A servo motor is closed at its rear by a part that centres the shaft's rear bearing and carries the brake. Datum: the housing's rear face.

- Housing: bore 108.04 mm, outside 124 mm. The motor later slides into a 124 mm bore, so nothing may stand out. Four M4 threads on a 116 mm circle, at 30°, 150° and 270°, and at 45° for an earth terminal. All angles are as seen from the rear.
- Bearing: 35 x 47 x 7 mm, from 3 mm inside to 4 mm behind the datum. Its outer ring must slide; a wave spring, 1 mm high when fitted, pushes it forward with 60 N.
- Brake: seated 7 mm behind the datum, on a 1.5 mm spigot for a 43 mm bore, three M4 on 80 mm, at 30°, 150° and 270°. It holds 6 N m.
- Motor leads, 6 mm thick, pass 41.5 mm from the axis, at 90°.
- 24 a year.

The shaft runs true only if bearing and housing share an axis, so this is a lathe part: the pilot, 107.98 mm, and the bearing seat, 47.02 mm, are turned in one chucking. The 0.02 mm on the seat lets the ring slide under its spring.

The disc is 7 mm thick with a 3 mm pilot. The seat is 8 mm deep, for bearing and spring, and a 2 mm lip behind it holds the spring. The lip's 43.02 mm bore also centres the brake. Brake threads run through the full 10 mm; 6 N m gives only 50 N on each screw.

At 123.8 mm the outside stays under the housing's. Four 4.5 mm holes take the housing and earth screws, and a 7 mm hole the leads. It is 6061-T6, anodised, with the earth terminal's seat masked so that it makes contact.

The part in build123d (millimetres):

```python
"""Large end shield. z = 0 is the front face of the motor's flange, and the rear lies toward -z: the housing's rear face, the brief's datum, is at z = -54."""

import math
from collections import namedtuple
from build123d import *

PITCH = {2.5: 0.45, 3: 0.5, 4: 0.7, 5: 0.8, 6: 1.0, 8: 1.25, 10: 1.5, 12: 1.75}
TAP_DRILL = {2.5: 2.05, 3: 2.5, 4: 3.3, 5: 4.2, 6: 5.0, 8: 6.8, 10: 8.5, 12: 10.2}
CLEAR = {2.5: 2.9, 3: 3.4, 4: 4.5, 5: 5.5, 6: 6.6, 8: 9, 10: 11, 12: 13.5}
TAP_RUN_OUT = 3  # pitches of drilled hole under a blind thread
POINT = 0.3  # a 118 degree drill point, in diameters
DOWEL_LEAD_IN = 0.3
REAMING = 0.2  # left in a drilled hole, on the diameter; 0.5 where drills come in halves
LEAD_IN = 0.5
Motor = namedtuple("Motor", "body stator air_gap stack shaft bore bearing flange flange_t circle m count pilot nose brake brake_t screw lead plug")
MOTORS = {
    "Large": Motor(124, 108, 72, 36, 35, 27, (47, 7), 155, 8, 142, 6, 16, 90, 26, 88, 18, 4, 7, (22, 8.5, 18)),
    "Medium": Motor(82, 68, 42, 32, 25, 19, (37, 7), 107, 7, 96, 5, 12, 66, 18, 62, 14, 3, 6, (18, 7.5, 14)),
    "Small": Motor(52, 42, 24, 26, 10, 0, (19, 5), 67, 5, 60, 3, 4, 34, 15, 36, 14, 2.5, 4, (14, 6, 12)),
}
SPIGOT = 3
SHOULDER = 2
ENCODER_T = 9
WAVE = 1
SLIP = 0.02
MOTOR_EARTH = 45


def ring_of(circle, count, start=0):
    """Points on a bolt circle."""
    return [(circle / 2 * math.cos(math.radians(start + 360 * k / count)), circle / 2 * math.sin(math.radians(start + 360 * k / count))) for k in range(count)]


def spun(profile):
    """The solid that a profile of (radius, z) sweeps about Z."""
    points = [(r, 0, z) for k, (r, z) in enumerate(profile) if (r, z) != profile[k - 1]]
    return Solid.revolve(Face(Wire.make_polygon(points)), 360, Axis.Z)


def turn(profile, place=Location(), mode=Mode.ADD):
    """Revolves a profile of (radius, z) into the part that is being built."""
    add(spun(profile).moved(place), mode=mode)


def block(x0, x1, y0, y1, z0, z1, r=0, mode=Mode.ADD, place=Location()):
    """A block between six faces, with its upright edges rounded by r."""
    with BuildSketch(Plane.XY.offset(z0)) as plan:
        with Locations(((x0 + x1) / 2, (y0 + y1) / 2)):
            RectangleRounded(abs(x1 - x0), abs(y1 - y0), r) if r else Rectangle(abs(x1 - x0), abs(y1 - y0))
    extrude(plan.sketch.moved(place), z1 - z0, mode=mode)


def drill(place, spots, d, depth, blind=False):
    """Holes at spots of a place's xy plane, down its z."""
    cutter = spun([(0, -depth - POINT * d * blind), (d / 2, -depth), (d / 2, 0), (0, 0)])
    add([cutter.moved(place * Pos(*spot)) for spot in spots], mode=Mode.SUBTRACT)


def tap(place, spots, m, depth):
    """Blind threads, plain at their major diameter, with the tap drill's run-out under them."""
    core, floor = TAP_DRILL[m], depth + TAP_RUN_OUT * PITCH[m]
    cutter = spun([(0, -floor - POINT * core), (core / 2, -floor), (core / 2, -depth), (m / 2, -depth), (m / 2, 0), (0, 0)])
    add([cutter.moved(place * Pos(*spot)) for spot in spots], mode=Mode.SUBTRACT)


def reaming_drill(d):
    return round(d) - (REAMING if d < 13 else 0.5)


def reaming_depth(depth, through):
    """How deep the drill goes before the reamer."""
    return depth + (1 if through else 0.5)


def ream(place, spots, d, depth, through, lead_in):
    core, c, floor = reaming_drill(d), DOWEL_LEAD_IN * lead_in, reaming_depth(depth, through)
    bottom = [(0, -floor), (d / 2, -floor)] if through else [(0, -floor - POINT * core), (core / 2, -floor), (d / 2, -floor)]
    cutter = spun([*bottom, (d / 2, -c), (d / 2 + c, 0), (0, 0)])
    add([cutter.moved(place * Pos(*spot)) for spot in spots], mode=Mode.SUBTRACT)


Flat = namedtuple("Flat", "name place box rise")  # box: x0, x1, y0, y1; rise: how much may stand over it
Bore = namedtuple("Bore", "name place d depth cored lead_in rise", defaults=(0, True, 0))
Window = namedtuple("Window", "name place size r depth")
Holes = namedtuple("Holes", "name place spots d depth rise floor", defaults=(0, False))  # floor: flat-bottomed
Taps = namedtuple("Taps", "name place spots m depth through", defaults=(False,))
Reams = namedtuple("Reams", "name place spots d depth through lead_in", defaults=(False, True))
Slot = namedtuple("Slot", "name place length width depth through")  # along x; a blind one has a lead-in


def machine(features):
    """Cuts machined features into the part that is being built."""
    for f in features:
        if isinstance(f, Flat):
            block(*f.box, 0, f.rise, 0, Mode.SUBTRACT, f.place)
        elif isinstance(f, Bore):
            r, c = f.d / 2, LEAD_IN * f.lead_in
            turn([(0, -f.depth), (r, -f.depth), (r, -c), (r + c, 0), (r + c, f.rise), (0, f.rise)], f.place, Mode.SUBTRACT)
        elif isinstance(f, Window):
            block(-f.size[0] / 2, f.size[0] / 2, -f.size[1] / 2, f.size[1] / 2, -f.depth, 0, f.r, Mode.SUBTRACT, f.place)
        elif isinstance(f, Holes):
            drill(f.place * Pos(0, 0, f.rise), f.spots, f.d, f.depth + f.rise)
        elif isinstance(f, Reams):
            ream(*f[1:])
        elif isinstance(f, Slot):
            with BuildSketch() as outline:
                SlotOverall(f.length, f.width)
            extrude(outline.sketch.moved(f.place), -f.depth - f.through, mode=Mode.SUBTRACT)
            if not f.through:
                with BuildSketch() as mouth:
                    SlotOverall(f.length + 2 * DOWEL_LEAD_IN, f.width + 2 * DOWEL_LEAD_IN)
                extrude(mouth.sketch.moved(f.place * Rot(180, 0, 0)), DOWEL_LEAD_IN, taper=45, mode=Mode.SUBTRACT)
        else:
            drill(f.place, f.spots, f.m, f.depth + 1) if f.through else tap(f.place, f.spots, f.m, f.depth)


MotorZ = namedtuple("MotorZ", "front stator stator_end housing bearing shield brake rear")


def motor_z(size):
    """The rear faces of front bearing, stator's shoulder, stator, housing, rear bearing, shield, brake and encoder."""
    k = MOTORS[size]
    front = -SPIGOT - SHOULDER - k.bearing[1]
    housing = front - SHOULDER - k.stack - SPIGOT - 1
    bearing = housing + SPIGOT - k.bearing[1]
    shield = bearing - WAVE - SHOULDER
    return MotorZ(front, front - SHOULDER, front - SHOULDER - k.stack, housing, bearing, shield, shield - k.brake_t, shield - k.brake_t - ENCODER_T)


def shield_bolts(size):
    return ring_of((MOTORS[size].body + MOTORS[size].stator) / 2, 3, 30)


def earth_bolt(size):
    """A screw of its own holds the earth terminal, through the shield into the housing. Its seat on the shield and its thread in the housing are masked from the anodising."""
    return ring_of((MOTORS[size].body + MOTORS[size].stator) / 2, 1, MOTOR_EARTH)


def brake_bolts(size):
    return ring_of(MOTORS[size].brake - 8, 3, 30)


def lead_way(size):
    """Where the stator's lead passes the shield, to the socket."""
    k = MOTORS[size]
    return (0, k.brake / 2 + 1 - k.lead / 2)


def from_rear(z):
    return Pos(0, 0, z) * Rot(0, 180, 0)


def shield_profile(size):
    k, z, c = MOTORS[size], motor_z(size), LEAD_IN
    r, pilot, bearing, top = k.body / 2 - 0.1, k.stator / 2 - 0.01, (k.bearing[0] + SLIP) / 2, z.housing + SPIGOT
    return [(bearing - 2, z.shield + c), (bearing - 2 + c, z.shield), (r - c, z.shield), (r, z.shield + c), (r, z.housing), (pilot, z.housing), (pilot, top - c), (pilot - c, top),
            (bearing + c, top), (bearing, top - c), (bearing, z.bearing - WAVE), (bearing - 2, z.bearing - WAVE)]


def shield_cuts(size):
    k, z = MOTORS[size], motor_z(size)
    rear, t = from_rear(z.shield), z.housing - z.shield
    return [Holes("shield and earth screws", rear, shield_bolts(size) + earth_bolt(size), CLEAR[k.screw], t), Taps("brake screws", rear, brake_bolts(size), k.screw, t + SPIGOT, True),
            Holes("lead hole", rear, [lead_way(size)], k.lead, t + SPIGOT)]


size = "Large"
profile = shield_profile(size)
features = shield_cuts(size)

with BuildPart() as piece:
    turn(profile)
    machine(features)

result = piece.part
```
